Twenty magnets are bonded to a motor's steel rotor core, 74 across and 38 long, and something must put them in their places while the adhesive sets. It stays in the rotor, at 3000 r/min and about 105 °C.

The magnets form two rows of ten, at a pitch of 36°. Each covers 33°, is 18.2 long and lies on 0.03 of adhesive. They are 3.2 thick in the middle and 1.2 at their edges. The outer end of each row is flush with the core's face. The rear row is turned 3° against the front one, which reduces cogging, so this angle counts. Afterwards a band of glass-fibre tape is wound taut over the magnets, 40.2 in inside radius at their crowns; the part must stay inside it. The part must not disturb the field. 20,000 rotors a year.

Two rows of 18.2 on a 38 core leave 1.6 between them. A ring of that thickness fills the gap and carries ten fingers to each side, so one moulding sets pitch, stagger and axial place together. The stagger is cut into the tool and doesn't depend on a fixture.

Neighbouring magnets leave 1.94 at the core. The fingers are 1.8 wide at the ring, 0.07 clear on each side, and taper by 0.5° a side toward their tips for release. They end flush with the core's faces, as the magnets do.

The ring is 1.9 high, which keeps it inside the band. Taut tape runs straight from crown to crown and passes midway at a radius of 39.16. A ring 2.5 high would lie 0.7 below the magnets' crowns, but it would reach 39.53 and stand 0.37 in the tape's way, and its fingers up to 0.32. At 1.9 the ring reaches 38.93, which leaves 0.2 under the tape, and it still stands above the magnets' 1.2 edges. Its bore of 74.06 leaves the same 0.03 for adhesive. Glass-filled PBT is non-magnetic and stands the heat. The mould parts at the ring's front face.

The part in CadQuery (millimetres):

```python
"""Magnet spacer. A ring between the two rows of magnets. Its fingers give their pitch and stagger, and end flush with the core's faces. z = 0 lies on the ring's front face, and z runs to the rear"""

import cadquery as cq

CORE_D = 74
POLES = 10
STAGGER = 3
MAGNET_L = 18.2
BOND = 0.03
SPACER_T, SPACER_H, FINGER_W = 1.6, 1.9, 1.8  # the height stays under the taut tape, which passes between crowns at a radius of 39.16

seat = CORE_D / 2 + BOND
spacer = cq.Workplane("XY").circle(seat + SPACER_H).circle(seat).extrude(SPACER_T)

plan = cq.Sketch().rect(SPACER_H - 0.1, FINGER_W).vertices().fillet(0.4)
rear = cq.Workplane("XY").placeSketch(plan).extrude(MAGNET_L, taper=0.5)
front = rear.rotate((0, 0, 0), (1, 0, 0), 180)

for row, finger in enumerate((front.val(), rear.val())):
    fingers = (
        cq.Workplane("XY", origin=(0, 0, row * SPACER_T))
        .polarArray(seat + SPACER_H / 2, 180 / POLES + row * STAGGER, 360, POLES)
        .eachpoint(lambda loc: finger.moved(loc), useLocalCoordinates=True)
    )
    spacer = spacer.union(fingers)

result = spacer
```
